- Overhead cameras follow a small running robot by a printed card, 50 mm square and 0.5 mm thick. This part keeps the card flat and level.
- It sits on the top edges of two upright polystyrene walls, each 26 mm long and 3 mm thick, with middle planes 21 mm apart, centred under the card.
- Nothing may show round or above the card.
- It rides at the top of a 0.2 kg robot that bounces and pitches, so its weight counts.
- It is bonded on after the wiring, by hand, and has to find its own place on the walls.
- Five a year, indoors.

The card sets the outline: a plain 50 mm square, so that it is backed to its edges and nothing sticks out. Polystyrene 3 mm thick weighs under 8 g and bonds well to walls of the same plastic.

Two grooves in the underside place the plate on the walls. They are 1.5 mm deep, half the thickness, which leaves an unbroken top face for the card. Each is 3.3 mm wide and 28.7 mm long over its round ends, so a square-ended wall drops in with a little play for adhesive.

The plate overhangs the walls by 13 mm at each side, which 3 mm sheet carries without sagging. Routing cuts grooves and outline from one side in a single setting, so the grooves lie true to the edges.

The part in CadQuery (millimetres):

```python
"""Marker plate."""

import cadquery as cq

MARKER = 50
SHEET_T = 3
WALL_W = 26
WALLS_APART = 21
SLOT_PLAY, GROOVE_DEPTH = 0.3, 1.5

slot_h = SHEET_T + SLOT_PLAY

result = (
    cq.Workplane("XY")
    .box(MARKER, MARKER, SHEET_T, centered=(True, True, False))
    .pushPoints([(0, -WALLS_APART / 2), (0, WALLS_APART / 2)])
    .slot2D(WALL_W - 2 * SLOT_PLAY + slot_h, slot_h)
    .cutBlind(GROOVE_DEPTH)
)
```
